Body-side half of a toy robot's forearm. The elbow bends 0 to 40° inward, and this half must stop it at 40°.

Datum: the elbow axis on the seam; x to the hand, z to the body.
- Upper arm: link 19 high, ±8 thick, coming from behind: a channel open to the body, with walls 1.6 thick. Its 5.5 mm pegs run up and down to ±13; a 1.5 mm rubber ring on each must be squeezed to 1.2 against the link.
- Hand: 8 mm peg with a 12 mm head from x 5.6 to 7.6, then a 1.5 mm ring to squeeze to 1.2. The palm, radius 18.3, starts at x 18.
- Outer half: rim from x −9.5, 12.5 high each way, stepping to 14 at −5.5 and 15.5 at −4. Screw bosses at (12.8, ±8) for 2.3 × 8 mm screws with 4.4 mm heads, 2.1 mm holes at (6.3, ±12.9).

Worst load: 67 N inward at the fingertips, x 51. Two per robot, 200,000 a year.

Both joints are trapped by closing two ABS halves, so neither needs a pin or a clip. This half is a two-plate moulding.

A window through its inner wall lets the link swing in. The window's front edge is placed so that the link's face meets it at 40°. The fingertip load is 67 × 51 = 3.4 N m; 8.2 mm from the axis that is about 415 N on the edge, and it pries the halves apart. So they are cemented as well as screwed, and two 2 mm pegs line them up.

The wall alone would be too weak at this edge. The link's two walls each press 415 × cos 40° / 2 = 159 N squarely on it, about 2 mm from the side walls. Even if 5 mm of a plain wall 1.6 thick carried that, the stress would be 6 × 159 × 2 / (5 × 1.6²) = 149 MPa, and ABS yields near 45. So the window's front edge has a lip 2 thick, standing 5 out from the wall toward the body and reaching over both side walls. With the wall it is 6.6 deep, and alone it carries the load at 6 × 159 × 2 / (2 × 6.6²) = 22 MPa. It ends at z 18, within the cuff's 18.3, and leaves the 40° stop where it is.

The inside is 10.7 high each way, which squeezes the elbow rings to 1.2. Stepped ridges thicken the walls there, so the pegs get blind seats 2.5 deep.

The wrist's peg runs in two bearings: a rib 1.4 thick at x 8.8, which also squeezes the ring, and the cuff's face. The cuff matches the palm's 18.3 radius.

CAD program (CadQuery, mm):

```python
"""Forearm inner. X counts from the shoulder, so the elbow axis is at x = 35; Z runs from the seam to the body."""

from math import radians, sin, tan
import cadquery as cq

THIN = 1.6
RIB = 1.4
DRAFT = 2
RIB_DRAFT = 0.6
WINDOW_DRAFT = 3
CLEAR_D = 2.7
WELL_D, WELL_FLOOR = 5.0, 1.8
TUBE_D = WELL_D + 2 * RIB
SQUEEZED = 1.2
LINK_HALF, LINK_WIDE = 9.5, 8
ELBOW_X = 35
ELBOW_PEG_D = 5.5
ELBOW_PEG_END = 13
ELBOW_RANGE = 40  # the cuff reaches the chest beyond this
STOP_LIP, STOP_LIP_HIGH = 2.1, 5  # thickness at its root, and height above the wall
FORE_REAR, FORE_HALF, FORE_WIDE, CUFF_X, WRIST_X, CUFF_R = 25.5, 12.5, 13, 51.4, 53, 18.3
RIDGE_X, RIDGES = 29.5, ((14, 9.5), (15.5, 5.5))
FORE_SCREWS, FORE_PEGS = [(47.8, -8), (47.8, 8)], [(41.3, -12.9), (41.3, 12.9)]
WRIST_D = 8
WRIST_RIB = 43.8


def lean(height, draft=DRAFT):
    """How far a drafted wall moves over that height."""
    return height * tan(radians(draft))


def disc(r, spots):
    return cq.Sketch().push(spots).circle(r).reset()


def rect(x0, x1, y0, y1, r=0):
    outline = (
        cq.Sketch()
        .push([((x0 + x1) / 2, (y0 + y1) / 2)])
        .rect(abs(x1 - x0), abs(y1 - y0))
        .reset()
    )
    return outline.vertices().fillet(r).reset() if r else outline


def drafted(outline, z0, z1, draft=DRAFT, edge=0):
    """The outline drawn from z0 to z1, narrowing by the draft, with its far edge rounded."""
    body = cq.Workplane("XY").placeSketch(outline).extrude(abs(z1 - z0), taper=draft)
    if edge:
        body = body.faces(">Z").edges().fillet(edge)
    if z1 < z0:
        body = body.mirror("XY")
    return body.translate((0, 0, z0))


def rib(x0, x1, y0, y1, tip, root):
    """A rib that has this outline at its tip and thickens toward its root."""
    y0, y1 = sorted((y0, y1))
    grow = lean(root - tip, RIB_DRAFT)
    return drafted(rect(x0 - grow, x1 + grow, y0 - grow, y1 + grow), root, tip, RIB_DRAFT)


def wells(spots, floor, mouth):
    """Counterbores that take the screws' heads down to the seam."""
    return drafted(disc(WELL_D / 2 + lean(mouth - floor, RIB_DRAFT), spots), mouth, floor, RIB_DRAFT)


def forearm_skin():
    skin = (
        cq.Workplane("YZ", origin=(CUFF_X - 1, 0, 0))
        .circle(CUFF_R)
        .extrude(WRIST_X - CUFF_X + 2)
        .intersect(drafted(rect(CUFF_X, WRIST_X, -20, 20), 0, 20, RIB_DRAFT))
        .union(drafted(rect(FORE_REAR, WRIST_X + 4, -FORE_HALF, FORE_HALF, 2.5), 0, FORE_WIDE, edge=2))
    )
    for high, wide in RIDGES:
        ridge = rect(RIDGE_X + high - RIDGES[0][0], WRIST_X + 4, -high, high, 2.5)
        skin = skin.union(drafted(ridge, 0, wide, edge=1.4))
    return (
        skin.cut(wells(FORE_SCREWS, WELL_FLOOR, FORE_WIDE))
        .intersect(drafted(rect(0, WRIST_X, -30, 30), 0, 20, RIB_DRAFT))
    )


def forearm_half():
    """The skin with the room, the wrist's bearing and the elbow's seats."""
    wall = LINK_HALF + SQUEEZED
    room = (
        drafted(rect(FORE_REAR + THIN, CUFF_X, -wall, wall, 1), 0, FORE_WIDE - THIN)
        .cut(rib(WRIST_RIB, WRIST_RIB + RIB, -20, 20, 0, FORE_WIDE))
    )
    post, y = TUBE_D / 2, FORE_SCREWS[1][1]
    high, wide = RIDGES[1]
    for s in (-1, 1):
        room = room.cut(rib(WRIST_RIB + 0.5, CUFF_X + 1, s * (y - post), s * 2 * y, 0, FORE_WIDE))
        # the ridges are hollow beside the screw posts
        hollow = rect(WRIST_RIB + RIB, CUFF_X, s * (y + post), s * (high - THIN))
        room = room.union(drafted(hollow, 0, wide - THIN, 1))

    wrist = cq.Workplane("YZ", origin=(WRIST_X - 4, 0, 0)).cylinder(14, WRIST_D / 2 + 0.12)
    elbow = cq.Workplane("XZ", origin=(ELBOW_X, 0, 0)).cylinder(2 * ELBOW_PEG_END + 0.5, ELBOW_PEG_D / 2 + 0.12)
    return forearm_skin().cut(room).cut(wrist).cut(elbow)


def stop_edge():
    """Where the face of the fully bent link meets the inside of the wall."""
    turn, wall = radians(ELBOW_RANGE), FORE_WIDE - THIN
    return ELBOW_X + LINK_WIDE / sin(turn) - wall / tan(turn)


def elbow_window():
    """The link swings into this notch of the inner half, and stops on its edge."""
    stop = stop_edge() + lean(FORE_WIDE - THIN, WINDOW_DRAFT)
    half = LINK_HALF + 0.2 + lean(FORE_WIDE, WINDOW_DRAFT)
    return drafted(rect(FORE_REAR - 0.5, stop, -half, half), 0, FORE_WIDE + 0.3, WINDOW_DRAFT)


def make_forearm_inner():
    lip, half_long = stop_edge() + 0.1, FORE_HALF - 0.6  # a lip across both side walls stiffens the stop's edge
    stop_lip = drafted(
        rect(lip, lip + STOP_LIP, -half_long, half_long),
        FORE_WIDE - THIN + 0.1,
        FORE_WIDE + STOP_LIP_HIGH,
        RIB_DRAFT,
        0.5,
    )
    return (
        forearm_half()
        .cut(elbow_window())
        .union(stop_lip)
        .cut(drafted(disc(CLEAR_D / 2, FORE_SCREWS), 0, WELL_FLOOR, 0))
        .union(drafted(disc(1, FORE_PEGS), 0, -2.4, 0, 0.4))
    )


result = make_forearm_inner()
```
